- Closes the lower end of a cream dispenser's pressure bottle and is what the bottle stands on.
- Datum: the table.
- Mates with the bottle's shell: 80 mm outside diameter, 1.2 mm stainless 304 wall, cut square at 14 mm above the table. The joint is permanent and gas-tight, and must not show outside.
- Inside pressure: 14 bar in use, 30 bar on each charging. No lasting change of shape at 30 bar; every bottle is proof-tested.
- It must stand steady on a flat counter, also under pressure.
- Cream lies on the inside, so no ledge or crevice may hold it. Commercial dishwasher.
- Quantity: 50,000 a year.

Pressure wants to push the bottom out, and the bottle would then rock. A flat disc would need about 4 mm of steel to stay under 205 MPa at 30 bar. Doming it inward by 11 mm lets 2 mm do, and leaves a standing ring about 66 mm across.

The base is 304 like the shell, so the two weld well. It is drawn, then restruck to form the dome. The heel has a 7 mm outer radius and is the hardest-worked place, at an estimated 290 MPa under 30 bar. That is above annealed yield, so the base isn't annealed after drawing, and the proof test checks it.

The wall rises past the heel to 14 mm, which keeps the weld's heat away from the bend. Over its last 4 mm it tapers inside from 2 to 1.2 mm. It meets the shell flush on both faces, and cream finds no ledge.

The part in FreeCAD (millimetres):

```python
"""Bottle base."""

import FreeCAD as App
import Part
from FreeCAD import Vector

bottle_d = 80
belly_z = 22
heel_r = 7
bottle_t, base_t, dish_h = 1.2, 2, 11  # the base is domed inward against the pressure
seam_z, seam_taper = 14, 4  # the base is butt-welded on and ground flush, where a necking press would leave one piece


def half_section(*points):
    """The outline that a round piece is revolved from; a point is (diameter, height)."""
    outline = [Vector(d / 2, 0, z) for d, z in points]
    return Part.Face(Part.makePolygon(outline + outline[:1]))


def base_form(inset=0, top=seam_z):
    """The room inside the outer face of the base, or inside a face that lies further in."""
    r, heel = bottle_d / 2 - inset, Vector(bottle_d / 2 - heel_r, 0, heel_r)
    dish_r = (heel.x**2 + dish_h**2) / (2 * dish_h) - heel_r
    dish = Vector(0, 0, dish_h - dish_r)
    inward = (dish - heel).normalize()
    foot = heel + inward * (heel_r - inset)
    heel_mid = heel + (Vector(1, 0, 0) + inward).normalize() * (heel_r - inset)
    dish_mid = dish + (Vector(0, 0, 1) - inward).normalize() * (dish_r + inset)
    wall_end, dish_top = Vector(r, 0, heel_r), Vector(0, 0, dish_h + inset)
    lines = Part.makePolygon([dish_top, Vector(0, 0, top), Vector(r, 0, top), wall_end])
    arcs = [
        Part.Arc(wall_end, heel_mid, foot).toShape(),
        Part.Arc(foot, dish_mid, dish_top).toShape(),
    ]
    return Part.Face(Part.Wire(lines.Edges + arcs)).revolve(Vector(0, 0, 0), Vector(0, 0, 1), 360)


base_rim = [(bottle_d - 2 * bottle_t, seam_z), (bottle_d - 2 * base_t, seam_z - seam_taper)]
rim_taper = half_section(*base_rim, (bottle_d - 3 * base_t, seam_z)).revolve(Vector(0, 0, 0), Vector(0, 0, 1), 360)

base = base_form().cut(base_form(base_t, belly_z))
base = base.cut(rim_taper)  # tapers to the wall's thickness, so that no ledge is left

result = base.removeSplitter()
Part.show(result)
```
